Behind the terminal box on a motor, two brake leads come up out of the housing and turn forward into the box. They need a cover against coolant, swarf and knocks. x runs rearward from the box's rear face, and heights count from the cover's underside, in mm.
- A plug rises through a 10 mm hole in the housing at x = 18.5 and stands 1.5 high. Its leads bend forward and reach 6.8 high at x = 14.
- At x = 0 the leads pass through a rubber block that reaches 3.5 into the cover: 13.2 wide at its foot and 6.1 high when free, flanks at 15 degrees. The cover must squeeze it to 12 wide and 5.5 high, as the box does with the other half.
- Housing: flat top, 54 wide, ending at x = 37; it can be tapped.
- Under the cover lies soft sheet, 1.25 thick, to be squeezed to 1.0.
- 20,000 a year, painted.

The leads need height only where they bend, so the roof follows them: 11.5 mm high as far as x = 16.5, then 7.8 mm, then sloping to 5 mm at the rear end, x = 31. The steps are blended with R2, so coolant runs off.

It is die-cast in A380, with flanks and roof of 2.2 mm and one core for the whole inside. The front wall is 3.5 mm thick at the arch, so that it covers its half of the rubber block fully.

Two M3 screws at x = 15, 8.5 mm either side of the middle, pull down block and sheet together. Notches in the flanks lower their seats to 7.8 mm, which shortens the screws and keeps the cover 26 mm wide.

Beside each screw a small stop, 4.5 × 2 mm and 1 mm high, reaches down to the housing. Without the stops, the screws would crush the sheet near them and lift the ends. The sheet is cut away round stops and screws, so a fibre sealing ring, 6 mm across and 1 mm thick, goes under each screw head to keep coolant out of the hole. Only the two holes are drilled after casting.

The part in build123d (millimetres):

```python
"""Lead cover."""

from functools import cache
from math import radians, tan
from build123d import *

DRAFT = 1
CORE_DRAFT = 2
CAST_R = 0.5
CLEAR = {2: 2.4, 2.5: 2.9, 3: 3.4, 4: 4.5, 6: 6.6}  # ISO 273 medium
PEDESTAL_R = 2
MAT_GAP = 1
ARCH_W = 12
ARCH_H = 5.5
ARCH_SLOPE = 15
ARCH_L = 3.5
LEAD_COVER_W, LEAD_COVER_WALL, ROOF_BLEND = 26, 2.2, 2
LEAD_COVER_ROOF = [(0, 11.5), (16.5, 11.5), (20.5, 7.8), (26.5, 7.8), (31, 5)]
LEAD_COVER_L, LEAD_COVER_H = LEAD_COVER_ROOF[-1][0], LEAD_COVER_ROOF[0][1]
LEAD_COVER_SCREW, LEAD_COVER_SEAT, LEAD_COVER_NOTCH_R = (15, 8.5), 7.8, 3.3
COVER_STOP = (4.5, 2)
COVER_STOP_Y = 5.6
LEAD_COVER_SCREWS = [(LEAD_COVER_SCREW[0], side * LEAD_COVER_SCREW[1]) for side in (-1, 1)]


def downward(z):
    return Plane((0, 0, z), x_dir=(1, 0, 0), z_dir=(0, 0, -1))


def slope(height, angle):
    return height * tan(radians(angle))


def drafted(sketch, height, angle, end_r=0):
    """An extrusion whose sides lean in by angle, and whose far end is rounded by end_r."""
    base = Plane(sketch.faces()[0])
    with BuildPart() as prism:
        extrude(sketch, height)
        ends = prism.faces().filter_by(base)
        draft([face for face in prism.faces() if face not in ends], base, angle)
        if end_r:
            fillet(prism.faces().sort_by(Axis(base.origin, base.z_dir))[-1].edges(), end_r)
    return prism.part


def arch_outline(grow=0):
    """Its flanks lean in, so that the screws squeeze the rubber block all round."""
    foot, height = ARCH_W / 2 + grow, ARCH_H + grow
    crown = foot - slope(height, ARCH_SLOPE)
    with BuildSketch() as outline:
        Polygon((-foot, 0), (foot, 0), (crown, height), (-crown, height), align=None)
        fillet(outline.vertices().group_by(Axis.Y)[-1], 1.5)
    return outline.sketch


def arch(start, end):
    with BuildPart() as room:
        extrude(Plane.YZ.offset(start) * arch_outline(), end - start)
    return room.part


def lead_cover_roof(drop):
    """All that lies under the stepped roof, lowered by drop."""
    with BuildPart() as under:
        with BuildSketch(Plane.XZ) as side:
            with BuildLine():
                Polyline((-5, -1), (-5, LEAD_COVER_H - drop), *[(x - drop / 2, z - drop) for x, z in LEAD_COVER_ROOF[1:]], (LEAD_COVER_L, -1), close=True)
            make_face()
            fillet([v for v in side.vertices() if v.X > 0 and v.Y > 0], ROOF_BLEND)
        extrude(amount=LEAD_COVER_W, both=True)
    return under.part


@cache
def lead_cover_room():
    """The inside of the lead cover, with its arch toward the terminal box."""
    with BuildPart() as room:
        with BuildSketch(mode=Mode.PRIVATE) as plan:
            with Locations((LEAD_COVER_L / 2, 0)):
                Rectangle(LEAD_COVER_L - 2 * ARCH_L, LEAD_COVER_W - 2 * LEAD_COVER_WALL)
            with Locations([(x, y * 1.5) for x, y in LEAD_COVER_SCREWS]):
                SlotCenterToCenter(LEAD_COVER_SCREW[1], 2 * LEAD_COVER_NOTCH_R + 2.8, rotation=90, mode=Mode.SUBTRACT)
            fillet([v for v in plan.vertices() if abs(v.Y) > LEAD_COVER_SCREW[1] + 1], 1.2)
        add(drafted(plan.sketch, LEAD_COVER_H, CORE_DRAFT))
        add(lead_cover_roof(LEAD_COVER_WALL), mode=Mode.INTERSECT)
        add(arch(-1, ARCH_L + 1))
    return room.part


@cache
def lead_cover_casting():
    with BuildPart() as cover:
        with BuildSketch() as plan:
            Rectangle(LEAD_COVER_L, LEAD_COVER_W, align=(Align.MIN, Align.CENTER))
            fillet(plan.vertices().group_by(Axis.X)[-1], PEDESTAL_R)
        extrude(amount=LEAD_COVER_H + 1, taper=DRAFT)
        add(lead_cover_roof(0), mode=Mode.INTERSECT)
        with BuildSketch(downward(LEAD_COVER_H)):
            with Locations([(x, y * 1.5) for x, y in LEAD_COVER_SCREWS]):
                SlotCenterToCenter(LEAD_COVER_SCREW[1], 2 * LEAD_COVER_NOTCH_R, rotation=90)
        extrude(amount=LEAD_COVER_H - LEAD_COVER_SEAT, taper=CORE_DRAFT, mode=Mode.SUBTRACT)
        add(lead_cover_room(), mode=Mode.SUBTRACT)
        with BuildSketch():  # stops beside the screws
            with Locations([(LEAD_COVER_SCREW[0], side * COVER_STOP_Y) for side in (-1, 1)]):
                RectangleRounded(*COVER_STOP, CAST_R)
        extrude(amount=-MAT_GAP)
    return cover.part


with BuildPart() as cover:
    add(lead_cover_casting())
    with Locations(LEAD_COVER_SCREWS):
        Hole(CLEAR[3] / 2, LEAD_COVER_H)

result = cover.part
```
